Two half bands clamp round a post, drawn together by a screw at each of their two slits. Each band end needs something for the screw to pull on. Measure from the post's axis and from the middle of the slit.
- Band: stainless, 29.5 mm outside radius, 3 mm thick, 10 mm high.
- The slit is 3 mm wide when tight and must stay open.
- Screw: M4 x 35, its axis 33.5 mm from the post's axis, square to the slit. The head is 7 mm across; the lock nut is 7 mm across flats and 5 high.
- Pull: 1,250 N.
- Outdoors, loosened and tightened again in service.
- 80,000 a year.

The screw pulls 5.5 mm outside the middle of the band's wall, so it tries to peel the piece off: 1,250 N x 5.5 mm = 6.9 Nm. I lay a block along the band, 12 mm long and as high as the band, 10 mm. It is welded across both ends of its foot, with beads 10 mm long and 12 mm apart. The bead farther from the slit takes 6.9 Nm / 12 mm = 570 N of peel and half the pull, 625 N, at right angles to it: together 850 N. With a throat of 1 mm that makes 85 MPa, well under the 200 MPa or so at which 304 yields.

The foot is raked by 15 degrees, so it lies tangent to the curved band at mid-length and leaves a narrow wedge at each end for the weld. Two blocks and the slit make 27 mm, and the nut 5 more, so a 35 mm screw passes right through the nut.

The hole is 4.5 mm, with 4.5 mm from its axis to the outer edge. Stainless 304 welds to the band without fuss. Flat bar, sawn at an angle and drilled in a jig, needs no press tool.

CAD program (CadQuery, mm):

```python
"""Band lug.

The origin is on the screw's axis, midway along the block and at half its height:
33.5 mm from the post's axis and 7.5 mm from the middle of the slit.
X points away from the post, Y away from the slit.
"""

from math import cos, radians, tan
import cadquery as cq

SEAT_D = 53
BAND_W = 10
BAND_T = 3
BAND_GAP = 3
LUG_L, LUG_HOLE, LUG_EDGE = 12, 4.5, 4.5
LUG_RAKE = 15  # the lug lies along the band, so that the screw pulls nearly in line with it
SCREW_X = 33.5
BAND_R = SEAT_D / 2 + BAND_T
LUG_Y = (BAND_GAP + LUG_L) / 2
LUG_FOOT = BAND_R / cos(radians(LUG_RAKE)) - LUG_Y * tan(radians(LUG_RAKE)) - SCREW_X

half = LUG_L / 2
rake = half * tan(radians(LUG_RAKE))
lug = (
    cq.Workplane("XY")
    .polyline([(LUG_FOOT + rake, -half), (LUG_EDGE, -half), (LUG_EDGE, half), (LUG_FOOT - rake, half)])
    .close()
    .extrude(BAND_W / 2, both=True)
    .cut(cq.Workplane("XZ").circle(LUG_HOLE / 2).extrude(LUG_L, both=True))
)

result = lug
```
